- Holds a lithium pack down on the belly cover of a small indoor rover, whichever way up the rover is carried.
- Datum: the cover's upper face, under the pack's centre; x lengthwise.
- Pack: 56 (x) × 70 (y) × 38 mm high, 330 g. Its upper edges along y are rounded by 8 mm.
- A foam strip 24 wide, 60 long and 3 thick lies on the pack and is to be squeezed to 2 mm.
- The cover has M3 threads at x = 0, y = ±46.
- Load: the pack's weight, 3.2 N, in any direction.
- Room: 48 mm high; x within ±35, y within ±65.
- Once the cover is off the rover, the pack must come out after two screws are undone.
- 1,000 a year.

The pack must be held in three directions by something that two screws release. One blank of 1.52 mm 5052-H32, laser-cut as a cross and folded, does it without tooling.

The arms are 24 mm wide, like the foam. The top's underside is at 38 + 2 = 40 mm, which squeezes the foam by 1 mm and takes up the pack's height tolerance. Two arms run down the pack's sides and turn outward into feet, with 3.4 mm holes at y = ±46.

The other two arms are short tabs that stop the pack sliding lengthwise. The pack's flat end begins only at 38 − 8 = 30 mm, so the tabs reach down to 26.5 mm; shorter ones would meet the rounded edge and ride up. All four walls stand 0.8 mm off the pack, so it drops in without scraping. The free corners are rounded by 3 mm.

The part in CadQuery (millimetres):

```python
"""Battery clamp."""

import cadquery as cq

THIN = 1.52
M3_HOLE = 3.4
BATTERY = (56, 70, 38)
CLAMP_W = 24
CLAMP_SCREW_Y = 46
FOAM_SQUEEZED = 2

x, y, top = BATTERY[0] / 2 + THIN + 0.8, BATTERY[1] / 2 + THIN + 0.8, BATTERY[2] + FOAM_SQUEEZED + THIN
w = CLAMP_W / 2
foot_end = CLAMP_SCREW_Y + 6

# strap over the pack, with a screw foot at each end
strap = (
    cq.Workplane("YZ")
    .polyline([
        (-foot_end, 0), (-y + THIN, 0), (-y + THIN, top - THIN),
        (y - THIN, top - THIN), (y - THIN, 0), (foot_end, 0),
        (foot_end, THIN), (y, THIN), (y, top),
        (-y, top), (-y, THIN), (-foot_end, THIN),
    ])
    .close()
    .extrude(w, both=True)
    .edges("|X and (not (>Z or <Z or >Y or <Y))").fillet(THIN)
    .edges("|X and (>Z or <Z) and (not (>Y or <Y))").fillet(2 * THIN)
    .edges("|Z and (>Y or <Y)").fillet(3)
)
screw_holes = (
    cq.Workplane("XY")
    .pushPoints([(0, -CLAMP_SCREW_Y), (0, CLAMP_SCREW_Y)])
    .circle(M3_HOLE / 2)
    .extrude(THIN)
)
strap = strap.cut(screw_holes)

# tabs keep the pack from sliding
tabs = (
    cq.Workplane("XZ")
    .polyline([
        (-x, top - 15), (-x, top), (x, top), (x, top - 15),
        (x - THIN, top - 15), (x - THIN, top - THIN),
        (-x + THIN, top - THIN), (-x + THIN, top - 15),
    ])
    .close()
    .extrude(w, both=True)
    .edges("|Y and (not (>Z or <Z))").fillet(THIN)
    .edges("|Y and >Z").fillet(2 * THIN)
    .edges("|X and <Z").fillet(3)
)

result = strap.union(tabs)
```
